At its rear, the thermal camera's housing opens so that the camera can slide out on its lid. This flange is the seat for that lid.

Take the lid's joint face as zero, forward positive:

- The housing tube, 114 mm outside and 106 mm inside, begins at 26 mm.
- The lid is 135 mm across. Its 95.9 mm spigot reaches 22 mm in, with an O-ring at 1.5 to 4.9 mm. The rest is a flameproof joint.
- Lid holes: six of 5.5 mm on a 122 mm circle, the first at the top.
- The lid carries the camera's aim, so it may go on one way only. A 4 mm pin is free to sit on the same circle.
- After months in wet dust the lid sticks, and it must come off without harm to the joint.

Tested at 10 bar. 50 a year.

The lid's screws lie outside the tube, so the part needs a collar behind a neck. The collar is 135 mm across and 14 mm thick, and the neck is 114 mm like the tube. A 105.7 mm pilot, 4 mm long, centres it in the tube for welding. It is turned from 304.

- **Joint:** a 96 mm bore, 30 mm long, takes the whole 22 mm spigot. Past O-ring and chamfer, 16 mm of flame path remains.
- **Screws:** six blind M5 threads, 7.5 mm deep. At 10 bar the lid pushes with 7.2 kN, or 1.2 kN on each.
- **One way on:** a reamed hole for the 4 mm pin sits midway between two screws. The lid won't close in any other position.
- **Getting it off:** two notches, 12 mm wide and 3 mm deep, let a lever in at the rim. They reach 5 mm inward and end well outside the bore.

The bore is finished after welding, since heat would spoil its fit.

The part in build123d (millimetres):

```python
"""Thermal flange."""

import math
from functools import cache
from build123d import *

PITCH = {3: 0.5, 4: 0.7, 5: 0.8, 6: 1, 8: 1.25, 10: 1.5, 12: 1.75}
TAP_DRILL = {3: 2.5, 4: 3.3, 5: 4.2, 6: 5, 8: 6.8, 10: 8.5, 12: 10.2}
DRILL_POINT = 140
SEAT_GRIP = 0.03
TAP_DEPTH = {"charger": 14, "frame": 10, "panel": 13, "gearbox cap": 16, "guard": 5, "carrier": 10, "axle": 24, "idler": 27, "foot": 10, "sleeve": 11, "ring": 12, "switch": 7,
             "pod flange": 7.5, "sled": 6.5, "post": 10, "lamp": 10, "gland": 15, "filler": 12}
POD_D = 114
POD_BORE = 106
THERMAL_CAP = (135, 122)
POD_SCREWS = 6
POD_FLANGE_T = 14
POD_NECK = 26
POD_SEAT = 96
CAP_DOWEL, CAP_DOWEL_ANGLE, PRY_NOTCH = (4, 10), 60, (5, 12, 3)  # the cap goes on one way only, and is levered off outside its flame path
LOW, HIGH = (Align.CENTER, Align.CENTER, Align.MIN), (Align.CENTER, Align.CENTER, Align.MAX)
FLIP = Rot(0, 180, 0)


def turned(*corners, mode=Mode.ADD):
    """Revolves a half section about Z. A corner is (diameter, z) or (diameter, z, chamfer)."""
    with BuildSketch(Plane.XZ) as section:
        with BuildLine():
            Polyline([(c[0] / 2, c[1]) for c in corners], close=True)
        make_face()
        for d, z, size in (c for c in corners if len(c) == 3):
            chamfer(section.vertices().sort_by_distance((d / 2, z, 0))[0], size)
    revolve(section.sketch, Axis.Z, mode=mode)


def disc(d, z0, z1, mode=Mode.ADD):
    """A cylinder from z0 to z1 at each current place."""
    with Locations((0, 0, min(z0, z1))):
        Cylinder(d / 2, abs(z1 - z0), align=LOW, mode=mode)


def bore(d, z0, z1):
    disc(d, z0, z1, Mode.SUBTRACT)


def tapped(size, depth, pitch=None):
    """A blind tapped hole down from each current place, drilled three pitches deeper."""
    drill, floor = size - pitch if pitch else TAP_DRILL[size], depth + 3 * (pitch or PITCH[size])
    bore(size, 0, -depth)
    bore(drill, 0, -floor)
    with Locations((0, 0, -floor)):
        Cone(0, drill / 2, drill / 2 / math.tan(math.radians(DRILL_POINT / 2)), align=HIGH, mode=Mode.SUBTRACT)


def circle(pcd, count, start=0):
    """Points on a bolt circle."""
    return [tuple(Vector(pcd / 2, 0).rotate(Axis.Z, start + 360 * k / count))[:2] for k in range(count)]


def pod_flange(d, pcd):
    pilot, (reach, width, depth) = POD_BORE - 0.3, PRY_NOTCH
    with BuildPart() as flange:
        turned((POD_SEAT, 0, 1), (d, 0, 0.5), (d, POD_FLANGE_T, 1), (POD_D, POD_FLANGE_T), (POD_D, POD_NECK, 0.5), (pilot, POD_NECK), (pilot, POD_NECK + 4, 0.5), (POD_SEAT, POD_NECK + 4))
        with Locations([Pos(x, y) * FLIP for x, y in circle(pcd, POD_SCREWS, 90)]):
            tapped(5, TAP_DEPTH["pod flange"])
        with PolarLocations(pcd / 2, 1, CAP_DOWEL_ANGLE):
            bore(CAP_DOWEL[0] - SEAT_GRIP / 2, 0, POD_FLANGE_T)
        with PolarLocations(d / 2 - reach + width / 2, 2):
            bore(width, 0, depth)
    return flange.part


@cache
def make_thermal_flange():
    return pod_flange(*THERMAL_CAP)


result = make_thermal_flange()
```
